- Turning piece of a two-way valve for acids and solvents at 0.5 bar.
- Datum: its upright axis, and the outlet's height (z = 0, in mm).
- Bore: taper 1 in 5, 10.26 across at z = −16 and 15.46 at z = 10.
- Openings: 4 mm at z = 0, on the pump side and opposite on the spout side; 3.5 mm at z = −11, pump side only.
- Position one joins pump and spout. A quarter turn clockwise from above joins the two pump-side openings and shuts the spout.
- Below: an M5 x 0.8 screw enters 8.5 mm from z = −17.5 and pulls with 57 N. A washer 1.5 mm thick under the bore must turn with the plug; its flat lies 4.3 mm from the axis.
- Above: a lever's socket, z = 17.6 to 31.8, bore 10.3 mm narrowing upwards to 10 mm, flat 3.5 mm from the axis at the top, on the right seen from the pump in position one, with a catch at z = 26.9 to 28.7 reaching to 4.55 mm. The lever can sink 0.6 mm. Torque 190 N mm.
- Must take up wear by sinking 1.5 mm.
- Steam at 121 °C. 8,000 a year.

It must turn easily while wedged tight and wet with acid, which calls for PTFE. PTFE cannot be injection moulded, so the plug is turned from rod, then drilled and milled.

The taper runs from 10 to 15.4 mm, 0.04 mm over its bore, so it seals by being drawn in. A 4 mm cross hole joins pump and spout. A channel 4 mm wide in the flank, a quarter turn round, joins the outlet and return. Its floor lies 3.5 mm from the axis, which leaves 1.5 mm to the cross hole and 1 mm to the screw's thread.

The thread carries 57 N on about π × 5 × 8.5/2 = 67 mm², or 0.9 N/mm², low enough for a material that creeps. It is tapped 11.3 mm deep, so the screw can follow as the plug sinks.

The stem is 10.08 mm, snug in the lever, with a flat for the torque. A 9.1 mm groove under a sloped head lets the catch hold, yet slip off when pulled.

The part in FreeCAD (millimetres):

```python
"""Plug. Its origin lies at the small end of the taper."""

import FreeCAD as App
import Part
from FreeCAD import Vector

WALL = 1.8  # of the lever's roof, over the stem
TIGHT = 0.08  # interference of the stem at the top of the lever's socket
OUTLET_Z = 254
RETURN_Z = 243
LEAD_IN = 0.6
BORE_D = 4
BARREL_Z = 238
PLUG_D = 10
PLUG_TAPER = 0.2
TAKE_UP = 1.5
PLUG_Z, PLUG_TOP, STEM_D, PLUG_FLAT, FLAT_Z = 236.5, 263.3, 10, 3.5, 271
KEY_FLAT, KEY_FLAT_Z = 4.2, BARREL_Z + TAKE_UP + 0.3
STUD_D = 5
TAP_H = 11.3
TAP_DRILL = 4.2
DRILL_H = 12.6
CHANNEL_W = 4
LEVER_Z = 271.6
LEVER_H = 16
STEM_GROOVE_D, STEM_GROOVE_W, STEM_HEAD, STEM_RAMP = 9.1, 3, 1.6, 0.6  # the head's underside is a 40 degree ramp
STEM_TOP, STEM_FIT_D = LEVER_Z + LEVER_H - WALL, STEM_D + TIGHT


def rod(d, start, end, d_end=None):
    """A cylinder or cone along z."""
    if d_end is None:
        return Part.makeCylinder(d / 2, end - start, Vector(0, 0, start))
    return Part.makeCone(d / 2, d_end / 2, end - start, Vector(0, 0, start))


def plug_d(z):
    """Diameter of the taper at that height above the bench."""
    return PLUG_D + (z - PLUG_Z) * PLUG_TAPER


shoulder, top = PLUG_TOP - PLUG_Z, STEM_TOP - PLUG_Z
head = top - STEM_HEAD
ramp = head - STEM_RAMP
groove = ramp - STEM_GROOVE_W

plug = rod(PLUG_D, 0, shoulder, d_end=plug_d(PLUG_TOP)).multiFuse([
    rod(STEM_FIT_D, shoulder, groove),
    rod(STEM_GROOVE_D, groove, ramp),
    rod(STEM_GROOVE_D, ramp, head, d_end=STEM_FIT_D),
    rod(STEM_FIT_D, head, top),
]).removeSplitter()
top_edge = max(plug.Edges, key=lambda e: e.CenterOfMass.z)
plug = plug.makeChamfer(LEAD_IN, [top_edge])

plug = plug.cut(rod(STUD_D, 0, TAP_H))
plug = plug.cut(rod(TAP_DRILL, 0, DRILL_H))
plug = plug.cut(rod(TAP_DRILL, DRILL_H, DRILL_H + 0.3 * TAP_DRILL, d_end=0))
plug = plug.cut(Part.makeCylinder(BORE_D / 2, 2 * PLUG_D, Vector(-PLUG_D, 0, OUTLET_Z - PLUG_Z), Vector(1, 0, 0)))

# The washer's flat never faces the return port
plug = plug.cut(Part.makeBox(PLUG_D, 2 * PLUG_D, KEY_FLAT_Z - PLUG_Z, Vector(KEY_FLAT, -PLUG_D, 0)))

# The lever's flat, and the channel that joins outlet and return when the lever stands sideways
plug = plug.cut(Part.makeBox(2 * PLUG_D, PLUG_D, 2 * (STEM_TOP - FLAT_Z),
                             Vector(-PLUG_D, -PLUG_FLAT - PLUG_D, FLAT_Z - PLUG_Z)))
r, y = CHANNEL_W / 2, -PLUG_FLAT
low, high = RETURN_Z - PLUG_Z, OUTLET_Z - PLUG_Z
channel = Part.Wire([
    Part.LineSegment(Vector(-r, y, high), Vector(-r, y, low)).toShape(),
    Part.Arc(Vector(-r, y, low), Vector(0, y, low - r), Vector(r, y, low)).toShape(),
    Part.LineSegment(Vector(r, y, low), Vector(r, y, high)).toShape(),
    Part.Arc(Vector(r, y, high), Vector(0, y, high + r), Vector(-r, y, high)).toShape(),
])
plug = plug.cut(Part.Face(channel).extrude(Vector(0, -PLUG_D, 0)))

result = plug.removeSplitter()
Part.show(result)
```
